Wires of up to 2.5 mm² are screwed to this part, which carries 20 A into a switch. Datum: its top face at the rivet hole, x outward, z up.

A rivet with a 2.0 mm shank, its tail upset to 3.2 mm across against the underside, holds it under an insulating floor, in a seat 0.8 mm deep and 4.9 mm wide. The seat starts at x −2.55 with 1.2 mm corner radii and runs outward to the case's edge, at x 4.1 to 4.8 on its centre line. The wire screw is a No. 6-32, 4.8 mm long with a 6.1 mm head. It lies along x at z −6.1, its head outward, bearing at x 4.5. Neighbours leave 9 mm of width there and nothing may go below z −11.

Loads: 0.8 N m on the screw, a 50 N downward pull on the wire and a 40 N inward push from a screwdriver. Each switch has six: 1,500,000 a year.

At a million and a half a year this has to be one strip from a progressive die. I use 1.0 mm half-hard C260 brass, bent to an L with a 1.2 mm inside radius.

One thickness holds only 1.3 turns of thread, so the die extrudes a collar 1.0 mm long behind the pad. That makes 2.0 mm, or 2.5 turns. The pad is 7.3 × 6.6 mm, 0.6 mm wider than the screw head on each side, with its lower corners cut.

The neck is 4.6 mm wide to fit the seat, which resists turning. The wire pull acts at the middle of a 1.8 mm wire, 0.9 mm outside the pad, and bends the neck beyond the rivet's tail: 50 × 3.8 / 0.77 mm³ = 247 MPa. The screwdriver's push, 5.6 mm below the middle of the neck, bends it harder: 40 × 5.6 / 0.77 mm³ = 291 MPa. Half-hard strip yields at about 360 MPa; soft strip would bend. A dart pressed into the bend, 0.6 mm deep, stiffens it.

Two places are tight. Beside the 2.2 mm rivet hole only 2.4 mm² carries the current. And 0.8 N m strains the neck enough that I expect up to 1.9° of lasting twist; both need a test.

The model, in FreeCAD:

```python
"""Terminal. Origin on top of the rivet hole; the pad faces +x. A dart stiffens the bend."""

import math

import FreeCAD as App
import Part
from FreeCAD import Vector

RIVET_D = 2.0
RIVET_PLAY = 0.2
LUG_T, LUG_R, LUG_DROP, LUG_REACH = 1.0, 1.2, 9.7, 4.5
PAD_W, PAD_H, PAD_CORNER, NECK_W = 7.3, 6.6, 1.1, 4.6
DART_R, DART_DEPTH = 0.7, 0.6
HEEL_L, HEEL_R = 2.4, 1.2  # the riveted end
SCREW_D = 3.5
SCREW_Z = 3.6
COLLAR_H = 1.0

X, Z = Vector(1, 0, 0), Vector(0, 0, 1)


def edges_along(shape, axis):
    """The straight edges of a prism that run parallel to axis."""
    return [e for e in shape.Edges if abs(e.tangentAt(e.FirstParameter).dot(axis)) > 0.999]


def lug_form(depth):
    """All that lies within a terminal's outer face (depth 0) or its inner face (depth LUG_T)."""
    bend = LUG_R + LUG_T
    form = Part.makeBox(
        2 * LUG_REACH,
        2 * PAD_W,
        2 * LUG_DROP,
        Vector(-LUG_REACH - depth, -PAD_W, -2 * LUG_DROP - depth),
    )
    corner = max(form.Edges, key=lambda e: e.CenterOfMass.x + e.CenterOfMass.z)
    form = form.makeFillet(bend - depth, [corner])
    out = (bend - DART_DEPTH + DART_R) * math.sqrt(0.5)
    middle = Vector(LUG_REACH - bend + out, 0, -bend + out)
    along = Vector(-1, 0, 1).normalize()
    dart = Part.makeCylinder(DART_R + depth, LUG_DROP, middle - along * (LUG_DROP / 2), along)
    return form.cut(dart)


outer, inner = lug_form(0), lug_form(LUG_T)

neck = Part.makeBox(
    3 * LUG_REACH, NECK_W, LUG_DROP - PAD_H, Vector(-HEEL_L, -NECK_W / 2, PAD_H - LUG_DROP)
)
neck = neck.makeFillet(HEEL_R, edges_along(neck, Z))

pad_x = LUG_REACH - LUG_T
pad_outline = [
    (-PAD_W / 2 + PAD_CORNER, 0),
    (PAD_W / 2 - PAD_CORNER, 0),
    (PAD_W / 2, PAD_CORNER),
    (PAD_W / 2, PAD_H),
    (-PAD_W / 2, PAD_H),
    (-PAD_W / 2, PAD_CORNER),
]
pad_points = [Vector(pad_x, y, z - LUG_DROP) for y, z in pad_outline]
pad = Part.Face(Part.makePolygon(pad_points + pad_points[:1])).extrude(X * LUG_T)
pad = pad.makeFillet(LUG_T / 2, edges_along(pad, X))

screw_z = SCREW_Z - LUG_DROP
collar = Part.makeCylinder(
    (SCREW_D + LUG_T) / 2, COLLAR_H, Vector(pad_x - COLLAR_H, 0, screw_z), X
)
screw_hole = Part.makeCylinder(
    SCREW_D / 2, 3 * COLLAR_H, Vector(pad_x - 1.5 * COLLAR_H, 0, screw_z), X
)
rivet_hole = Part.makeCylinder((RIVET_D + RIVET_PLAY) / 2, LUG_T, Vector(0, 0, -LUG_T))

result = (
    outer.cut(inner)
    .common(neck)
    .fuse(pad)
    .fuse(collar)
    .cut(screw_hole)
    .cut(rivet_hole)
    .removeSplitter()
)
Part.show(result)
```
